Three plugs hang from a computer's downward-facing ports in a moving robot's head and could shake out. This part supports them from below through soft pads.

It mounts on a post, 12 mm wide and 7 mm high, that points rearward and has an M3 thread in its end. The datum is the middle of that end, with x to the right as seen from the front. Two USB plugs, grips 16 × 8 mm with tapered boots up to 6.4 mm across, hang at x -17 and -34.5, 9.4 mm behind the datum. A barrel plug, 9 mm across with a boot that tapers to 5.2 mm at its 3.5 mm lead, hangs at x 18, 12.1 mm behind. The pads' undersides belong 2 mm above the datum for USB and level with it for the barrel plug.

Plug lengths vary, so the height must be adjustable by 2 mm either way. The leads are already in place when the part goes in from behind. Loads are only the pads' squeeze and shaking. We build ten heads a year.

Since the leads are already there, the part has to be a comb: slots open to the front slide round them as it comes in from behind. The USB slots are 7 mm wide for the boots, the barrel plug's is 4.1 mm for its lead. The comb is 63.5 mm long, 16 mm deep and 8 mm thick, with a 2 mm step down for the barrel plug's pad.

Between the plugs a 12 mm high leg reaches forward and grips the post for 8 mm. Its cheeks have 0.3 mm of play on each side, so the comb can slide. They don't keep it level: on a post only 7 mm high it can tip by 5° either way, which is 3 mm at the outer USB plug and more than the pads' squeeze of 1.2 mm. So the comb must be held level while the screw is tightened to 0.25 N m. That clamps it with about 0.25 / (0.2 × 0.003) = 420 N, and friction on the post's end then resists 0.2 × 420 × 3.5 = 290 N mm, or over 5 N at each USB plug. Soft foam under some 60 mm² of grip presses with less than 3 N. An upright slot for the M3 screw gives 2 mm of travel each way. The screw's washer bears on 7 mm of plastic, in a well open at top and bottom so that it can follow.

I print it in ASA on its underside, where leg and comb lie level. The layers then run along the fingers, which bend under the pads' squeeze, and nothing needs support.

The part in build123d (millimetres):

```python
"""Plug keeper. A comb that presses its pads under the barrel plug and the two USB plugs, so that they can't shake out.

The origin is the head's: the datum, the middle of the post's end, lies at (24, -31, 71.2). Rearward is +y and up is +z.
"""

from build123d import *

PLAY = 0.3  # between printed faces that slide together
LEAD_IN = 0.4
CLEAR_M3 = 3.4
GRIP = 7  # plastic under the screw's washer
WASHER_WELL = 10  # round a large washer
BULKHEAD_BACK = -41
TRAY_T = 8
KEEPER_H, KEEPER_YS, KEEPER_SLOT, KEEPER_WALL, KEEPER_CORNER = 8, (-28, -12), 7, 2, 5  # the comb under the computer's plugs
KEEPER_LEG_H, KEEPER_ADJUST = 12, 2  # it slides so far up and down its post, and is set against the plugs
PAD_T = 4
PAD_SQUEEZE = 1.2
POST_X, POST_END, POST_SIZE, POST_IN = 24, -31, (12, 7), 8  # the post's x, the y of its end, its width and height, and how far the leg reaches over it
PCB_T = 1.6
CARRIER_SIZE, CARRIER_Z, CARRIER_LIFT = (100, 80), 138, 6
JACK_X = -42
JACK_Z = 6.5
USB_XS = (-7, 10.5)
USB_Z = 3.8
USB_SHELL, USB_IN = (12, 4.5, 12), 9  # USB 2.0 series A: the plug's bare shell, and how far it goes in
USB_GRIP = 28
USB_BOOT = 9
JACK_GRIP = 24
POWER_LEAD = 3.5
UP, DOWN = (Align.CENTER, Align.CENTER, Align.MIN), (Align.CENTER, Align.CENTER, Align.MAX)
X, Y, Z = Vector(1, 0, 0), Vector(0, 1, 0), Vector(0, 0, 1)


def level(z):
    return Plane.XY.offset(z)


def facing(point, way):
    return Plane(origin=point, x_dir=X * (-1 if way.Y > 0 else 1), z_dir=way).location


def lifted(places, by):
    return [place * Pos(0, 0, by) for place in places]


TRAY = facing((0, BULKHEAD_BACK, CARRIER_Z), Y)
CARRIER = TRAY * Pos(0, 0, TRAY_T + CARRIER_LIFT)
port = lambda x, z: Pos(x, -CARRIER_SIZE[1] / 2, PCB_T + z) * Rot(90, 0, 0)
JACK_PORT = port(JACK_X, JACK_Z)
USB_PORTS = [port(x, USB_Z) for x in USB_XS]
USB_PLUGS = lifted([CARRIER * usb for usb in USB_PORTS], USB_SHELL[2] - USB_IN)
USB_SPACING = USB_XS[1] - USB_XS[0]
USB_PAD = Pos((USB_PLUGS[0].position + USB_PLUGS[1].position) / 2 - Z * (USB_GRIP - USB_BOOT + PAD_T - PAD_SQUEEZE))
JACK_PAD = Pos((CARRIER * JACK_PORT).position - Z * (JACK_GRIP + PAD_T - PAD_SQUEEZE))
KEEPER_TOP = USB_PAD.position.Z
KEEPER_SEAT = facing((POST_X, POST_END, KEEPER_TOP - KEEPER_H + KEEPER_LEG_H / 2), Y)


def plug_slots(count, wide):
    """Open toward the front, so that they slide round the leads of a row of plugs."""
    with BuildSketch() as slots:
        with Locations((0, -KEEPER_SLOT)), GridLocations(USB_SPACING, 0, count, 1):
            SlotCenterToCenter(2 * KEEPER_SLOT, wide, rotation=90)
    return slots.sketch


(front, back), reach = KEEPER_YS, KEEPER_SLOT / 2 + KEEPER_WALL
first, last = USB_PLUGS[-1].position.X - reach, JACK_PAD.position.X + reach
with BuildPart() as keeper:
    with BuildSketch(level(KEEPER_TOP)) as outline:
        with Locations((first, front)):
            Rectangle(last - first, back - front, align=(Align.MIN, Align.MIN))
        chamfer(outline.vertices().group_by(Axis.Y)[-1], KEEPER_CORNER)
    extrude(amount=-KEEPER_H)
    with Locations(KEEPER_SEAT):  # the leg, whose cheeks slide along the post, with a well for its washer
        with Locations((0, 0, -POST_IN)):
            Box(POST_SIZE[0] + 2 * (PLAY + KEEPER_WALL), KEEPER_LEG_H, back - POST_END + POST_IN, align=UP)
        Box(POST_SIZE[0] + 2 * PLAY, KEEPER_LEG_H, POST_IN, align=DOWN, mode=Mode.SUBTRACT)
        with Locations((0, 0, GRIP)):
            Box(WASHER_WELL, KEEPER_LEG_H, back - POST_END, align=UP, mode=Mode.SUBTRACT)
    chamfer(keeper.edges().filter_by(Axis.Z).group_by(Axis.Y)[0].sort_by_distance(KEEPER_SEAT.position)[:2], LEAD_IN)
    with BuildSketch(KEEPER_SEAT):
        SlotCenterToCenter(2 * KEEPER_ADJUST, CLEAR_M3, rotation=90)
    extrude(amount=GRIP, mode=Mode.SUBTRACT)
    with Locations(JACK_PAD):  # a step down, for the longer barrel plug
        Box(2 * reach, 2 * (back - front), KEEPER_H, align=UP, mode=Mode.SUBTRACT)
    for pad, slots in ((USB_PAD, plug_slots(len(USB_XS), KEEPER_SLOT)), (JACK_PAD, plug_slots(1, POWER_LEAD + 2 * PLAY))):
        with BuildSketch(pad):
            add(slots)
        extrude(amount=-KEEPER_H, mode=Mode.SUBTRACT)

result = keeper.part
```
